- Bridges the protective earth bar where a switchboard is divided for transport. It is fitted on site, from the front.
- Neighbours: two copper bars, 40 high and 10 thick, in line with a 2 mm gap.
- Datum: the middle of the gap, on the bars' front face. Each bar is tapped M12 right through at mid-height, 21 from the datum.
- The bolts are M12 x 25, with a conical washer 2 thick.
- No current in normal service. In a fault: 30 kA for 1 s.
- Indoors; the joint must stay good for decades without care.
- 200 a year.

The fitter works from the front with one hand on the plate, so the threads are in the bars and the plate has plain holes. It just lies on the joint while two bolts go in.

I cut it from 10 mm copper, 82 x 40, as high as the bars. It laps 40 mm of each bar. The holes are 13.5, which takes up small errors between two frames set down on a site floor.

The weakest section is at a hole: (40 − 13.5) x 10 = 265 mm². 30 kA there is 113 A/mm², which warms the copper by about 70 K in one second. That is harmless, so a thicker plate gains nothing. With 10 mm the bolts also reach right through the bars' threads.

The plate is tumbled to take off the burrs, which would hold the faces apart, and then tinned.

The model, in build123d:

```python
"""Earth joint plate."""

from build123d import *

DRAFT = 1
BAR = 10
MAIN_WIDTH = 80
EARTH_WIDTH = 40
BOLT_HOLE = 13.5
BOLT_PAIR = 40
CENTRE = ((0, 0),)


def sketch_plane(axis, at):
    return {"x": Plane.YZ.offset(at), "y": Plane.XZ.offset(-at), "z": Plane.XY.offset(at)}[axis]


def figure(axis, at, size, spots=CENTRE, r=0):
    """A sketch of circles (a diameter), rectangles (a pair) or polygons (a list), with corners of radius r."""
    with BuildSketch(sketch_plane(axis, at)) as sketch:
        with Locations(*spots):
            if isinstance(size, list):
                Polygon(*size, align=None)
            elif not isinstance(size, tuple):
                Circle(size / 2)
            elif r == min(size) / 2:
                SlotOverall(max(size), min(size), rotation=90 * (size[1] > size[0]))
            elif r:
                RectangleRounded(*size, r)
            else:
                Rectangle(*size)
        if r and isinstance(size, list):
            fillet(sketch.vertices(), r)
    return sketch.sketch


def raised(sketch, axis, span, mode=Mode.ADD, draft=0, r=0):
    """Extrudes a sketch along the axis over the span. With draft (degrees) it narrows toward the span's end."""
    way = Vector(*[(a == axis) * (span[1] - span[0]) for a in "xyz"])
    solids = [Solid.extrude(face, way) for face in sketch.faces()]
    if draft:
        root = Plane(sketch.faces()[0].center(), z_dir=way)
        solids = [solid.draft(solid.faces().sort_by(Axis(root.origin, way))[1:-1], root, draft) for solid in solids]
    if r:
        solids = [solid.fillet(r, [edge for edge in solid.edges() if abs((edge % 0).dot(way.normalized())) > 0.5]) for solid in solids]
    add(solids, mode=mode)


def pad(axis, span, size, spots=CENTRE, r=0, draft=0, mode=Mode.ADD):
    """Walls with a mould's draft keep their corner radius from end to end."""
    after = r if 0 < abs(draft) <= 2 * DRAFT and isinstance(size, tuple) and r < min(size) / 2 else 0
    raised(figure(axis, span[0], size, spots, r - after), axis, span, mode, draft, after)


def cut(axis, span, size, spots=CENTRE, r=0, draft=0):
    pad(axis, span, size, spots, r, draft, Mode.SUBTRACT)


def both(size, middle=0):
    return middle - size / 2, middle + size / 2


def grid(us, vs):
    return [(u, v) for u in us for v in vs]


def joint_holes(wide, x=0):
    return grid(both(42, x), both(BOLT_PAIR) if wide == MAIN_WIDTH else [0])


wide = EARTH_WIDTH
thick = BAR
hole = BOLT_HOLE

with BuildPart() as part:
    pad("y", (0, -thick), (82, wide))
    cut("y", (0, -thick), hole, joint_holes(wide))

result = part.part
```
